At the tail of a quadcopter one part holds both antennas and forms the rear feet. Measured from the craft's centre, x sideways, y rearwards and z up from the floor, it fits over two 6 mm posts at (±10, 88.5), from z = 5 to 30, between two plates. An SMA jack with a 6.35 mm thread and two M2 screws 12.2 mm apart sits at (0, 125.5, 41), pointing back and 42 degrees up; its antenna weighs 13.5 g, is 162 mm long and sees 6 g. A T antenna's bar, 4.4 mm thick and 36 mm long, lies across at y = 127.5, z = 4.8. The middle 21.2 mm of it is 5.4 mm thick, and it must come out by hand. In a tail-first landing the feet take the craft's 13.6 N and more. Propellers sweep to 22.6 mm from the centre line. 2,000 are needed a year, with no money for a mould.

Sleeves, a sloping plate and rearward hooks point three ways, so a mould would need several slides. Powder-printed PA12 needs none, and is tough enough for feet. It is printed on its side, with the layers running along the legs.

Two 9 mm sleeves slide over the posts. Their bore is 6.4 mm, and four ribs in each bite 0.04 mm into the post. A print can stray by 0.2 mm, more than the ribs take up, so a tight sleeve is eased with a 6 mm drill and a loose one gets a dab of elastic adhesive. Two 3 mm cheeks rise to a plate 16 mm wide and 2.5 mm thick for the jack. The antenna bends it with 0.8 N x 70 mm; beside the jack's hole that is about 6 MPa.

The legs narrow from about 10 mm at the root to about 5 mm at the feet. With 6.8 N on each, 26 mm out, the root sees under 2 MPa. The jaw under the T antenna's bar is weaker: 6.8 N at its tip, 10 mm from the slit's end, bends a section 5.3 mm wide and 4 mm deep to about 5 MPa. Printed PA12 breaks near 45 MPa, which leaves plenty for hard landings, to be tested.

Each foot ends in a hook with a 4.6 mm seat and a 3.7 mm mouth. A slit behind the seat lets the jaws spring. The hooks stand 22 mm apart, either side of the thicker middle.

The model, in build123d:

```python
"""Antenna holder. Slides over the tail standoffs: two cheeks carry the SMA jack, two legs end in hooks for the T antenna."""

from math import acos, cos, radians, sin, tan
from build123d import *

PLATE_T = 2.5
LONG_STANDOFF = 25
BOTTOM_Z = PLATE_T  # underside of the lower plate, above the floor
ARM_Z = BOTTOM_Z + PLATE_T
TOP_Z = ARM_Z + LONG_STANDOFF
TAIL_POST = (10, 88.5)
M2_HOLE = 2.2
STANDOFF_D = 6
SMA_AT, SMA_RISE = (125.5, 41), 42  # y, z of the holder's end plate; slope of the video antenna
SMA_THREAD = 6.35
SMA_SCREWS = 12.2
END_PLATE, END_PLATE_T, END_PLATE_R = (16, 17), 2.5, 2.4
SLEEVE_D, SLEEVE_BORE, CHEEK_T = 9, 6.4, 3
RIBS, RIB_D, RIB_BITE = 4, 1.2, 0.04  # crush ribs in each sleeve grip its standoff
CHEEK_PROFILE = [(TAIL_POST[1], TOP_Z), (TAIL_POST[1], ARM_Z), (99, ARM_Z), (101, 14, 8)]
CHEEK_HEEL, CHEEK_WAIST = (99, TOP_Z, 8), 102
CHEEK_SLOTS, CHEEK_SLOT = ((111, 29), (119.5, 35.5)), (5, 1.8)
HOLDER_WEB = (92, 101, 3)  # from y, to y, height
LEG_PLAN = [(4.5, 93), (13.7, 91), (14.5, 104), (16.5, 132), (11, 132), (11, 123), (4.5, 101)]
LEG_PROFILE = [(92, ARM_Z), (100, ARM_Z), (123, 0), (132, 0, 1), (132, 9.5, 2), (124, 9.5, 3), (119, 7.8, 5), (101, 13, 5), (92, 14)]
T_AT = (127.5, 4.8)
T_BAR_D = 4.4
T_BAR_L = 36
HOOK_MOUTH, HOOK_SLIT = 3.7, (6.5, 1)  # a slit (reach, width) behind each seat lets the nylon jaws spring
BASE = (Align.CENTER, Align.CENTER, Align.MIN)


def rounded(points, radius=0):
    """A face inside a polygon whose corners are rounded, each by its own radius or the common one."""
    corners = [Vector(p[0], p[1]) for p in points]
    ends, edges = [], []
    for k, (corner, point) in enumerate(zip(corners, points)):
        r = point[2] if len(point) > 2 else radius
        back, on = (corners[k - 1] - corner).normalized(), (corners[(k + 1) % len(corners)] - corner).normalized()
        half = acos(max(-1, back.dot(on))) / 2
        if r and half < radians(89.9):
            ends.append((corner + back * (r / tan(half)), corner + (back + on).normalized() * (r / sin(half) - r), corner + on * (r / tan(half))))
        else:
            ends.append((corner,))
    for here, following in zip(ends, ends[1:] + ends[:1]):
        if len(here) > 1:
            edges.append(Edge.make_three_point_arc(*here))
        edges.append(Edge.make_line(here[-1], following[0]))
    face = Face(Wire(edges))
    return face if face.normal_at().Z > 0 else -face


def symmetric(half):
    """A whole outline from its half with x >= 0."""
    return half + [(-p[0], *p[1:]) for p in reversed(half) if p[0]]


def pair(x, y):
    return [(x, y), (-x, y)]


SMA_PLANE = Plane((0, *SMA_AT), (1, 0, 0), (0, cos(radians(SMA_RISE)), sin(radians(SMA_RISE))))

lower, upper = (SMA_PLANE.from_local_coords((0, s * END_PLATE[1] / 2)) for s in (1, -1))
root, tip = TAIL_POST[0] + SLEEVE_D / 2 - 0.6, END_PLATE[0] / 2
plan = [(root, TAIL_POST[1]), (tip + 1.2, CHEEK_WAIST), (tip, upper.Y - 4), (tip, lower.Y + 1)]
with BuildPart() as leg:
    extrude(Plane.YZ * rounded(LEG_PROFILE), T_BAR_L)
    extrude(rounded(LEG_PLAN), TOP_Z, mode=Mode.INTERSECT)
    with BuildSketch(Plane.YZ):
        with Locations(T_AT):
            Circle(T_BAR_D / 2 + 0.1)
            Rectangle(10, HOOK_MOUTH, align=(Align.MIN, Align.CENTER))
            add(rounded([(-1, 0), (5, -2.8), (5, 2.8)]))  # lead-in
            SlotOverall(2 * HOOK_SLIT[0], HOOK_SLIT[1])
    extrude(amount=T_BAR_L, mode=Mode.SUBTRACT)
with BuildPart() as holder:
    extrude(Plane.YZ * rounded(CHEEK_PROFILE + [(lower.Y, lower.Z, 1), (upper.Y, upper.Z, 1), CHEEK_HEEL]), root, both=True)
    extrude(rounded(symmetric(plan)), upper.Z, mode=Mode.INTERSECT)
    with BuildPart(mode=Mode.SUBTRACT):  # the room between the cheeks
        extrude(rounded(symmetric([(x - CHEEK_T, y) for x, y in plan])), upper.Z)
        with Locations(SMA_PLANE.offset(-END_PLATE_T)):
            Box(60, 60, 20, align=BASE, mode=Mode.SUBTRACT)
    with BuildSketch(Plane(SMA_PLANE.location * Rot(90, 0, 0))):  # rounds the end plate into the cheeks
        Rectangle(2 * END_PLATE[0], 2 * END_PLATE_R)
        RectangleRounded(END_PLATE[0], END_PLATE[0], END_PLATE_R, align=(Align.CENTER, Align.MAX), mode=Mode.SUBTRACT)
    extrude(amount=END_PLATE[1], both=True, mode=Mode.SUBTRACT)
    with BuildSketch(Plane.YZ):
        with Locations(*CHEEK_SLOTS):
            SlotOverall(*CHEEK_SLOT, rotation=SMA_RISE - 90)
    extrude(amount=root, both=True, mode=Mode.SUBTRACT)
    with Locations((0, HOLDER_WEB[0], ARM_Z)):
        Box(2 * TAIL_POST[0], HOLDER_WEB[1] - HOLDER_WEB[0], HOLDER_WEB[2], align=(Align.CENTER, Align.MIN, Align.MIN))
    add([leg.part, leg.part.mirror(Plane.YZ)])
    with Locations(*[(x, y, ARM_Z) for x, y in pair(*TAIL_POST)]):
        Cylinder(SLEEVE_D / 2, LONG_STANDOFF, align=BASE)
        Hole(SLEEVE_BORE / 2, LONG_STANDOFF)
        with PolarLocations((STANDOFF_D + RIB_D) / 2 - RIB_BITE, RIBS, 45):
            Cylinder(RIB_D / 2, LONG_STANDOFF, align=BASE)
        Cone(SLEEVE_BORE / 2 + 0.5, STANDOFF_D / 2 - 0.2, 1.2, align=BASE, mode=Mode.SUBTRACT)
    with BuildSketch(SMA_PLANE):
        Circle(SMA_THREAD / 2 + 0.2)
        with GridLocations(0, SMA_SCREWS, 1, 2):
            Circle(M2_HOLE / 2 + 0.1)
    extrude(amount=-END_PLATE_T, mode=Mode.SUBTRACT)

result = holder.part
```
